A survey drone's two battery packs travel in a cassette that slides into the hull's tail. Design its case; 60 a year. Datum: x forward from the hull's tail face, y from the centreline, z up from the support ribs.

- Packs: two, each 195 × 91 × 27.5 mm and 1.04 kg, stacked with a 6.5 mm foam pad between. They need cooling air.
- Bay: 96.8 wide, 64.4 high.
- Connector: flange seats at x 270, z 32; its body behind is 20 wide, 44 high; M3 screws at y ±21.5, in heat-set inserts 4 long, for 4 mm holes. The packs plug into its sides by hand.
- Monitor board, 26 × 60 × 6, at x 254.
- End cap: lip 92.2 × 60.2 enters the tail end; M3 threads at x 6, z 32, both sides. At that height the hull leaves 2 beside the case for the screws' heads.
- Retention: behind the 3 mm tail wall, whose opening ends at y ±58.4, z 45 to 64. Beside the bay, that room is free up to x 50. Release by hand, without tools.
- Finger room: 12 behind the tail face, y 50 to 75, z 50 to 64; the first 2 mm are free from z 45 up to y 58.
- Landings at 3 g.

Sintered PA12 lets the box, its latches and its bosses come out as one piece, and it bends enough for the latches.

The case is 270 × 96 × 64 mm with 1.6 mm walls, so it slides with 0.4 mm at each side. Inside it is 60.8 high: the packs take 55 and squeeze the foam to 5.8, which holds them still. Ribs at x 238 stop them short of the monitor.

Each side has three 52 × 44 mm windows for air and a 23 × 46 mm one, through which fingers reach the pack plugs. Three more openings lighten the roof.

The latch arms are 3 mm thick and 17 high. Their barbs overlap the tail wall by 1.5 mm. As a plain cantilever of about 33 mm, an arm needs roughly 12 N at the button to clear it. A block behind each arm stops it after 2.6 mm, so a hard squeeze can't overbend the root.

The part in CadQuery (millimetres):

```python
"""Battery case. The brief's datum lies at x = -178, z = 451 here."""

import cadquery as cq

SIDES = (-1, 1)  # right, left
CLEAR = {2.5: 2.9, 3: 3.4, 4: 4.5}
PRINT_PLAY = 0.3
TAIL = -178
TAIL_WALL = 3
POWER_Z = 483
CASE_X, CASE_W, CASE_Z, CASE_WALL, CASE_PLAY = (TAIL, 92), 96, (451, 515), 1.6, 0.4
PACK_FRONT = 60
MONITOR_X = 76
PLUG_BACK = (20, 20, 44)
PLUG_SCREW_Y = 21.5
LEAD_Y = 38
CAP_SCREW_X = -172
LATCH_ROOT_X = -148
LATCH_Y = 58
LATCH_T = 3
LATCH_Z = (497, 514)
LATCH_BARB = 1.5
LATCH_PLAY = 0.6
LATCH_STOP = 2.6  # an arm's travel to the stop under it
BUTTON_X = (-188, -179)
BUTTON_Y = 75
BUTTON_LOW = 502

CASE_MID = sum(CASE_Z) / 2


def block(xs, ys, zs):
    size = [abs(b - a) for a, b in (xs, ys, zs)]
    middle = tuple(sum(r) / 2 for r in (xs, ys, zs))
    return cq.Workplane("XY").box(*size).translate(middle)


def both(width):
    return -width / 2, width / 2


def rounded(width, height, radius):
    return cq.Sketch().rect(width, height).vertices().fillet(radius)


body = (
    block(CASE_X, both(CASE_W), CASE_Z)
    .faces(">X").edges().chamfer(1)
    .edges("|X and >Z").chamfer(0.6)
    .cut(block((CASE_X[0], CASE_X[1] - CASE_WALL), both(CASE_W - 2 * CASE_WALL), (CASE_Z[0] + CASE_WALL, CASE_Z[1] - CASE_WALL)))
)

# cooling windows, and one through which fingers reach the packs' plugs
side_windows = (
    cq.Workplane("XZ")
    .pushPoints([(x, CASE_MID) for x in (-90, -31, 28)])
    .placeSketch(rounded(52, 44, 8))
    .extrude(CASE_W, both=True)
)
plug_window = (
    cq.Workplane("XZ")
    .pushPoints([(MONITOR_X, CASE_MID)])
    .placeSketch(rounded(23, 46, 3))
    .extrude(CASE_W, both=True)
)
top_windows = (
    cq.Workplane("XY", origin=(0, 0, CASE_Z[1] - CASE_WALL))
    .pushPoints([(x, 0) for x in (-112, -32, 48)])
    .placeSketch(rounded(70, 68, 10))
    .extrude(CASE_WALL)
)
body = body.cut(side_windows).cut(plug_window).cut(top_windows)

# squeezed, their barbs leave the tail wall
catch, inner = TAIL + TAIL_WALL + LATCH_PLAY, LATCH_Y - LATCH_T
latch = (
    cq.Workplane("XY", origin=(0, 0, LATCH_Z[0]))
    .polyline([
        (LATCH_ROOT_X + 14, CASE_W / 2), (LATCH_ROOT_X, LATCH_Y), (catch + 9, LATCH_Y), (catch + 1, LATCH_Y + CASE_PLAY + LATCH_BARB),
        (catch, LATCH_Y + CASE_PLAY + LATCH_BARB), (catch, LATCH_Y), (BUTTON_X[1], LATCH_Y), (BUTTON_X[1], BUTTON_Y), (BUTTON_X[0], BUTTON_Y),
        (BUTTON_X[0], inner), (LATCH_ROOT_X - 2, inner), (LATCH_ROOT_X, inner - 2), (LATCH_ROOT_X, CASE_W / 2),
    ])
    .close()
    .extrude(LATCH_Z[1] - LATCH_Z[0])
    .cut(block(BUTTON_X, (inner, BUTTON_Y), (LATCH_Z[0], BUTTON_LOW)))
)
latch_stop = block((CASE_X[0] + 1, CASE_X[0] + 4), (CASE_W / 2, inner - LATCH_STOP), LATCH_Z)  # a square stop under each arm
pack_stop = block((PACK_FRONT, PACK_FRONT + 2), (LEAD_Y + 4, CASE_W / 2 - 1), (CASE_Z[0] + 1, CASE_Z[1] - 1))  # the packs stop here
for part in (latch, latch_stop, pack_stop):
    body = body.union(part).union(part.mirror("XZ"))

cap_screws = (
    cq.Workplane("XZ", origin=(CAP_SCREW_X, 0, CASE_MID))
    .circle(CLEAR[3] / 2)
    .extrude(CASE_W / 2, both=True)
)
plug_screws = cq.Workplane("YZ", origin=(CASE_X[1], 0, POWER_Z)).pushPoints([(s * PLUG_SCREW_Y, 0) for s in SIDES])
plug_opening = block((CASE_X[1] - CASE_WALL, CASE_X[1]), both(PLUG_BACK[1] + PRINT_PLAY), [POWER_Z + z for z in both(PLUG_BACK[2] + PRINT_PLAY)])

result = (
    body.cut(cap_screws)
    .union(plug_screws.circle(8 / 2).extrude(-5.5))
    .cut(plug_screws.circle(4 / 2).extrude(-5.5, combine=False))
    .cut(plug_opening)
)
```
